40,000 a year: the large gear of an open pair in a teaching robot, on a countershaft that drives the wheel.

It turns a nylon pinion of 8 teeth, module 1, 20° pressure angle, 10.0 mm over the tips and 6.1 mm at the root, at 16 mm centres. The wheel must turn three times as fast as this shaft. The shaft is a cross, 4.78 mm over its arms, which are 1.84 mm thick, and it delivers up to 65 mN m when the wheel jams.

The gear must stand beside a flat beam. With the beam's face as datum, the pinion's middle lies at 4.1 mm and the wheel's inner face at 12.1 mm. The pair runs dry. In other lessons pupils pin cranks to this gear, with 4.8 mm pins on an 8 mm square round the shaft, so it needs places for them.

A ratio of three against 8 teeth means 24, and module 1 then gives the 16 mm centres. Tips are 25.4 mm and roots 21.6 mm across, which leaves 0.2 to 0.25 mm of clearance to the pinion.

The jam load is 65 / 12 = 5.4 N at the pitch circle. On a tooth 3.8 mm wide, about 1.65 mm thick at the root and 1.9 mm high, that makes 6 MPa. Acetal takes this easily and slides well, dry, against nylon.

A solid disc would sink and pull the teeth out of true, so the body is a 1.4 mm web inside a toothed rim. The hub and four bosses are 7.8 mm long, one grid row. They keep the gear square on its shaft and take the pins in 4.9 mm holes on the 8 mm square. The hub's cross hole grips on a 2 mm land in its middle.

It is injection moulded, with all the teeth in one mould half, so no parting line crosses them. The bosses set the rim's bore, because the steel that forms the gap between them and the rim stands 1.2 mm high. With a bore of 18.6 mm it would be only 0.2 mm thin, and would soon break. The bore is therefore 19.4 mm, which leaves 0.6 mm of steel there and 1.1 mm of rim under the teeth.

The part in CadQuery (millimetres):

```python
"""Spur gear, its axis along z. z = 0 is its middle, 4.1 mm from the beam's face."""

from math import acos, copysign, cos, pi, radians, sin, sqrt, tan
import cadquery as cq

PITCH = 8.0
PLAY = 0.1                                  # off each side of a piece
DRAFT = 0.5                                 # degrees, on walls along the pull
HOLE_D = 4.9
HOLE_BOSS = 6.9
GRIP, LEAD_IN = 2.0, 0.3                    # the land in a cross hole, and the chamfer at its mouth
CROSS_D, CROSS_ARM = 4.76, 1.86             # the cross hole grips only the tips of its arms, and slides at 10 to 25 N


def span(studs):
    """Outside length of a piece of so many studs."""
    return studs * PITCH - 2 * PLAY


WIDTH = span(1)
PRESSURE_ANGLE = 20
MODULE = 1.0
SPUR_TEETH = 24
BACKLASH = 0.2                              # of a pair, in modules
SPUR_TIP_D, SPUR_ROOT_D, SPUR_RIM_D, SPUR_FACE, SPUR_WEB = 25.4, 21.6, 19.4, 3.8, 1.4    # the rim clears the bosses by 0.6, for the mould's steel
HUB_D = 7.2
SLOPE = tan(radians(DRAFT))


def polar(r, angle):
    return r * cos(angle), r * sin(angle)


def involute(angle):
    return tan(angle) - angle


def cross(d=CROSS_D, arm=CROSS_ARM, z=0):
    """Section of a cross axle or its hole."""
    r, a = d / 2, arm / 2
    b = sqrt(r**2 - a**2)
    return (
        cq.Workplane("XY", origin=(0, 0, z))
        .moveTo(b, -a).threePointArc((r, 0), (b, a)).lineTo(a, a)
        .lineTo(a, b).threePointArc((0, r), (-a, b)).lineTo(-a, a)
        .lineTo(-b, a).threePointArc((-r, 0), (-b, -a)).lineTo(-a, -a)
        .lineTo(-a, -b).threePointArc((0, -r), (a, -b)).lineTo(a, -a)
        .close()
    )


def spur_outline(module, count, tip_d, root_d, turn=0):
    """Involute teeth, the first on +x before the turn."""
    base_r = module * count / 2 * cos(radians(PRESSURE_ANGLE))
    half = (pi - BACKLASH) / (2 * count) + involute(radians(PRESSURE_ANGLE))
    root_r, tip_r, step = root_d / 2, tip_d / 2, 2 * pi / count
    mid_r = 0.6 * base_r + 0.2 * tip_d
    mid_a = half - involute(acos(base_r / mid_r))
    tip_a = half - involute(acos(base_r / tip_r))

    outline = cq.Workplane("XY").moveTo(*polar(root_r, radians(turn) - half))
    for k in range(count):
        a = radians(turn) + k * step
        outline = (
            outline.lineTo(*polar(base_r, a - half))
            .threePointArc(polar(mid_r, a - mid_a), polar(tip_r, a - tip_a))
            .threePointArc(polar(tip_r, a), polar(tip_r, a + tip_a))
            .threePointArc(polar(mid_r, a + mid_a), polar(base_r, a + half))
            .lineTo(*polar(root_r, a + half))
            .threePointArc(polar(root_r, a + step / 2), polar(root_r, a + step - half))
        )
    return outline.close()


def cross_hole(land, *mouths):
    """A cross hole along z. It grips on a short land about z = land, and is drafted from there to a lead-in at each mouth."""
    levels = [(land - GRIP / 2, 0), (land + GRIP / 2, 0)]
    for mouth in mouths:
        more = 2 * SLOPE * (abs(mouth - land) - GRIP / 2 - LEAD_IN)
        levels += [(mouth - copysign(LEAD_IN, mouth - land), more), (mouth, more + 2 * LEAD_IN)]
    sections = [cross(CROSS_D + more, CROSS_ARM + more, z).val() for z, more in sorted(levels)]
    return cq.Workplane(obj=cq.Solid.makeLoft(sections, True))


rim = (
    spur_outline(MODULE, SPUR_TEETH, SPUR_TIP_D, SPUR_ROOT_D, turn=180 / SPUR_TEETH)
    .extrude(SPUR_FACE / 2)
    .cut(cq.Workplane("XY", origin=(0, 0, SPUR_WEB / 2)).circle(SPUR_RIM_D / 2).extrude(SPUR_FACE))
)

boss_outline = (
    cq.Sketch()
    .circle(HUB_D / 2)
    .rarray(PITCH, PITCH, 2, 2)
    .circle(HOLE_BOSS / 2)
    .reset()
    .clean()
)
bosses = cq.Workplane("XY").placeSketch(boss_outline).extrude(WIDTH / 2, taper=DRAFT)

holes = (
    cq.Workplane("XY")
    .rarray(PITCH, PITCH, 2, 2)
    .circle(HOLE_D / 2)
    .extrude(WIDTH, both=True)
)

result = (
    rim.union(bosses)
    .mirror("XY", union=True)
    .cut(holes)
    .cut(cross_hole(0, -WIDTH / 2, WIDTH / 2))
)
```
